- Pivot for a sprung rocker that presses a roller up under a crane girder's flange.
- The rocker is 30 mm thick and has a plain bush, Ø20 inside and 23 outside. It swings less than 2° and must stay free.
- Behind it lies a 3 mm washer with a 21 mm hole, then the hoist's side plate, 30 mm thick, with an M16 thread. The plate's outer side must stay flush.
- The flange's underside is 26 mm above the pivot's axis.
- Load: the spring presses 145 mm from the pivot, the roller 65 mm. The spring acts in the middle of the rocker's thickness; the roller runs beside the rocker, on the side away from the plate, its middle 12.8 mm from the rocker's face. With the roller pushed down fully they give 1.19 and 2.65 kN, so the pivot holds the difference, about 1.5 kN.
- It is greaseless, in a dusty, dry hall.
- Quantity: 600 a year, two per crane.

A common bolt tightened on the rocker would clamp it. This one has a shoulder that stops on the side plate instead. The journal is 35 mm long, against 33 mm of rocker and washer, which leaves 2 mm of play on paper. Most of that is needed: a standard M20 washer may be 3.3 mm thick, and a rocker cut from rolled plate can be about 1 mm over its 30, which makes 34.3 mm and leaves 0.7 mm of play. A journal of 33.3 mm would be 1 mm too short for them, and the head would clamp the rocker before the shoulder seats.

The journal is Ø19.95 for the Ø20 bush. The head, 30 mm across flats, covers the bush and catches the rocker itself. Its corners stay almost 9 mm below the flange.

The M16 thread ends 1 mm inside the plate's outer face. A relief of Ø13.2 × 4 mm behind the shoulder lets the thread run out, so that the shoulder seats fully. That is the weakest section. With the rocker against the head, the roller's middle lies 47.8 mm from the shoulder, the spring 20 mm: (2,650 N × 47.8 mm − 1,190 N × 20 mm) / (π × 13.2³/32) = 456 N/mm². Hence 42CrMo4, quenched and tempered, which yields at about 750 N/mm². Tightening adds to the stress, so the bolt must get only 80 N·m, not the 200 or so that is usual for M16: that pulls with about 25 kN, or another 183 N/mm².

The thread has a locking patch of adhesive (DIN 267-27). Little more than the 4 mm relief stretches when the bolt is tightened, so slight settling can slacken it, and it hangs above people. The adhesive holds only once: a bolt that has been taken out needs a new patch.

Turned from hexagon bar, the bolt keeps the bar's own flats as its head and needs no milling.

The part in FreeCAD (millimetres):

```python
"""Rocker bolt."""

import FreeCAD as App
import Part
from FreeCAD import Vector
from math import cos, radians, sin

SIDE_T = 30
ROCKER_T = 30
ROCKER_BUSH, ROCKER_THREAD, ROCKER_BOLT_HEAD, ROCKER_PLAY = (20, 23), 16, (30, 10), 2  # the play allows for a thick washer and rolled plate
HEXAGON_EDGE = 0.06  # the chamfer, as a share of the flats
PITCHES = {4: 0.7, 5: 0.8, 6: 1, 8: 1.25, 10: 1.5, 12: 1.75, 16: 2, 20: 2.5, 24: 3, 30: 3.5, 48: 5}
WASHERS = {6: (6.4, 12, 1.6), 8: (8.4, 16, 1.6), 20: (21, 37, 3), 30: (31, 56, 4)}
SLIP = 0.05


def profile(points):
    """Half a section in (radius, z), to revolve about z."""
    corners = [Vector(r, 0, z) for r, z in points]
    return Part.Face(Part.makePolygon(corners + corners[:1]))


def relief(d):
    """DIN 76 behind a thread: diameter and width."""
    return d - 1.4 * PITCHES[d], 2 * PITCHES[d]


def hexagon(flats, height):
    radius = flats / 2 / cos(radians(30))
    corner, edge = radius + 0.05, HEXAGON_EDGE * flats
    points = [Vector(radius * cos(radians(a)), radius * sin(radians(a)), 0) for a in range(0, 360, 60)]
    prism = Part.Face(Part.makePolygon(points + points[:1])).extrude(Vector(0, 0, height))
    turned = profile([(0, 0), (flats / 2 - 0.05, 0), (corner, edge), (corner, height - edge), (flats / 2 - 0.05, height), (0, height)])
    return prism.common(turned.revolve(Vector(0, 0, 0), Vector(0, 0, 1), 360))


def rocker_bolt_shank():
    """From under the head to the thread's end."""
    journal, crest, (neck, width) = (ROCKER_BUSH[0] - SLIP) / 2, ROCKER_THREAD / 2, relief(ROCKER_THREAD)
    shoulder = -ROCKER_PLAY - ROCKER_T - WASHERS[20][2]
    end = shoulder - SIDE_T + 1
    return [(journal, 0), (journal, shoulder), (neck / 2, shoulder), (neck / 2, shoulder - width), (crest, shoulder - width),
            (crest, end + 1.5), (crest - 1.5, end)]


shank = rocker_bolt_shank()  # its thread gets a locking patch, DIN 267-27
head = hexagon(*ROCKER_BOLT_HEAD)
body = profile([(0, 0), *shank, (0, shank[-1][1])]).revolve(Vector(0, 0, 0), Vector(0, 0, 1), 360)

result = head.fuse(body).removeSplitter()
Part.show(result)
```
